Three of these fingers, fixed to an upright back plate, form the fork that carries a tray of bottles in a lift.

Datum: the back plate's front face, and the tray's underside.
- The tray's foot rests from 33 to 453 mm in front of the plate. It weighs 16 kg, and an uneven tray may rest on a single finger.
- The tray must not slide off the front.
- The finger passes vertically between belt frames that stand 18 mm either side of its centreline. Leave at least 10 mm on each side.
- A guard rail stands 530 mm in front of the plate.
- Back plate: 7.94 mm stainless steel, with a slot 8.3 mm wide, from 33.8 to 52.2 mm below the tray.
- All three top edges must line up after joining.
- Damp air. 960 a year.

The gap between the belt frames is narrow but tall, so the finger stands on edge. It is 7.94 mm 304 plate, laser-cut, and leaves 14 mm on each side.

At the root it is 66 mm deep. If one finger took the whole tray, 157 N at 243 mm gives 38 N m, and 38,000 / 5,760 mm³ = 6.6 MPa. The load fades towards the front, so the lower edge tapers to 15 mm below the tray at the tip.

The tip rises 25 mm above the tray's underside, with a sloping inner face that begins 15 mm past the foot. A sliding tray meets it and stops. The finger ends at 485 mm, 45 mm short of the rail.

A tab 18 mm high enters the back plate's slot with 0.2 mm of play above and below. It sets the height only roughly, as two fingers may still differ by 0.4 mm, so the three top edges are laid on one flat jig, between the back plate and the tips, for welding. It is 6 mm long and ends about 2 mm inside the plate, which leaves a recess for weld.

CAD program (FreeCAD, mm):

```python
"""Tine. On edge in use, with a tab into the fork's back and a raised tip that keeps the tray on.

Drawn lying on its side: X runs forward from the back plate's front face, Y up from the tray's underside, Z through the thickness.
"""

import FreeCAD as App
import Part
from FreeCAD import Vector

FORK_T = 7.94
TINE_L = 485
TINE_T = FORK_T
TINE_ROOT = 66
TINE_TIP = 15
TINE_TAB = (-52, -34)


def prism(points, thickness):
    """A plate through (x, y), or (x, y, radius) at a round corner."""
    corners = [Vector(p[0], p[1], 0) for p in points]
    solid = Part.Face(Part.makePolygon(corners + corners[:1])).extrude(Vector(0, 0, thickness))
    for radius in sorted({p[2] for p in points if len(p) > 2}):
        spots = [Vector(p[0], p[1], thickness / 2) for p in points if p[2:] == (radius,)]
        edges = [e for e in solid.Edges if any((e.CenterOfMass - s).Length < 1e-4 for s in spots)]
        solid = solid.makeFillet(radius, edges)
    return solid


tine = prism([(0, 0), (0, TINE_TAB[1]), (-6, TINE_TAB[1]), (-6, TINE_TAB[0]), (0, TINE_TAB[0]), (0, -TINE_ROOT),
              (TINE_L, -TINE_TIP, 5), (TINE_L, 25, 3), (TINE_L - 9, 25, 3), (TINE_L - 17, 0)], TINE_T)

result = tine
Part.show(result)
```
